Five cables, each 4.8 mm thick, enter a sealed electronics bay through an open notch in the top of its wall. Please design the seal. The cables carry plugs that are too big to thread, so they are laid in from above. Each notch therefore gets a lower and an upper piece, which meet at the cables' centres; make both the same shape.

Measured from the wall's rim: the cables' centres lie 7 mm down, at 8 mm pitch, and the notch's floor 13.7 mm down. The notch is 42 mm wide, and the wall 2.7 mm thick. A lid presses a 3 mm sealing cord onto the rim, and this cord has to run on across the notch without a step. The cord lies between two lips of the lid, which straddle the wall and reach 2.5 mm below the rim.

The bay must withstand hosing and stay tight through years outdoors. There are two notches in each machine, which makes 120,000 pieces a year.

Since the cables are laid in, the seal splits through their centres, and one mould serves all four pieces. EPDM stands weather and ozone. It is pressed in a mould that parts at the split face, so the grooves need no slides.

The five grooves are 4.3 mm across for 4.8 mm cables, so the rubber grips each one by 0.5 mm over a length of 9 mm. At 8 mm pitch, 3.7 mm of rubber stays between them.

A tongue 42.4 mm long fills the 42 mm notch under slight pressure. It ends 7 mm from the split: the lower piece is squeezed 0.3 mm against the notch's floor, and the upper one ends level with the rim, where the lid's cord crosses it.

The 9 mm wide body is 47 mm long, so it overlaps the wall by 2.5 mm at each end. Slots 2.5 mm wide there embrace the 2.7 mm wall and keep the piece from being pulled through with a cable. The body ends 4.2 mm from the split, so the upper one stays 0.3 mm below the lid's lips.

The part in build123d (millimetres):

```python
"""Bay grommet. One half, below its split face. The leads are laid in its grooves, and the lid presses the other half onto them; its flanges embrace the wall."""

import math
from build123d import *

SIDES = (1, -1)
LEAD = 4.8
LEAD_GRIP = 0.5
COMB_GROMMET = (42, 7)
COMB_LEADS = 5
COMB_PITCH = 8
FRONT = Plane.XZ  # sketch in (x, z), extruded toward -y


def outline(points, r=0):
    """A polygon with its corners rounded."""
    turn = sum(a[0] * b[1] - a[1] * b[0] for a, b in zip(points, [*points[1:], points[0]]))
    face = Face(Wire.make_polygon(points if turn > 0 else points[::-1]))
    return face.fillet_2d(r, face.vertices()) if r else face


def rect(w, h, r=0, x=0, y=0):
    return outline([(x - w / 2, y - h / 2), (x + w / 2, y - h / 2), (x + w / 2, y + h / 2), (x - w / 2, y + h / 2)], r)


def disc(d, x=0, y=0):
    return Pos(x, y) * Face(Wire.make_circle(d / 2))


def tapered(face, height, draft):
    """An outline of lines and tangent arcs extruded up or down, its sides leaning in by the draft: planes and cones."""
    by, edges = abs(height) * math.tan(math.radians(draft)), face.outer_wire().order_edges()
    if len(edges) == 1:
        r, centre = edges[0].radius, edges[0].arc_center
        return Solid.make_cone(r, r - by, height, Plane(centre)) if height > 0 else Solid.make_cone(r - by, r, -height, Plane(centre + (0, 0, height)))
    left = lambda edge, at: Vector(0, 0, 1).cross(edge % at)
    inward = by if face.is_inside(edges[0] @ 0.5 + left(edges[0], 0.5) * 0.05) else -by
    raised = lambda point, a, b: point + (a + b) * (inward / (1 + a.dot(b))) + Vector(0, 0, height)
    corners = [raised(edge @ 0, left(before, 1), left(edge, 0)) for before, edge in zip([edges[-1], *edges], edges)]
    sides, top = [], []
    for edge, a, b in zip(edges, corners, [*corners[1:], corners[0]]):
        if edge.geom_type == GeomType.LINE:
            top.append(Edge.make_line(a, b))
            sides.append(Face(Wire.make_polygon([edge @ 0, edge @ 1, b, a])))
        else:
            top.append(Edge.make_three_point_arc(a, raised(edge @ 0.5, left(edge, 0.5), left(edge, 0.5)), b))
            axis = Axis(edge.arc_center, (edge @ 0 - edge.arc_center).cross(edge % 0))
            sides.append(Face.revolve(Edge.make_line(edge @ 0, a), math.degrees(edge.length / edge.radius), axis))
    return Solid(Shell([face, *sides, Face(Wire(top))])).fix()


def prism(sketch, z0, z1, draft=0, on=Plane.XY):
    """A sketch, or a list of them, extruded from z0 to z1, narrowing on the way by the draft."""
    if isinstance(sketch, list):
        return [prism(face, z0, z1, draft, on) for face in sketch]
    return on.offset(z0) * tapered(sketch, z1 - z0, draft) if draft else on.offset(min(z0, z1)) * Solid.extrude(sketch, (0, 0, abs(z1 - z0)))


def pad(sketch, z0, z1, draft=0, on=Plane.XY):
    add(prism(sketch, z0, z1, draft, on))


def pocket(sketch, z0, z1, draft=0, on=Plane.XY):
    add(prism(sketch, z0, z1, draft, on), mode=Mode.SUBTRACT)


def comb_lead(k):
    """x of the lead in a bay grommet's groove k, from its middle."""
    return COMB_PITCH * (k - (COMB_LEADS - 1) / 2)


length, height = COMB_GROMMET
with BuildPart() as part:
    pad(rect(length + 5, 9, 1), 0, -4.2, 2)
    pocket([rect(6, 2.5, 0, s * (length / 2 + 3.2), 0) for s in SIDES], -5, 0)
    pad(rect(length + 0.4, 2.7), -4, -height)
    pocket([disc(LEAD - LEAD_GRIP, comb_lead(k), 0) for k in range(COMB_LEADS)], -5, 5, on=FRONT)

result = part.part
```
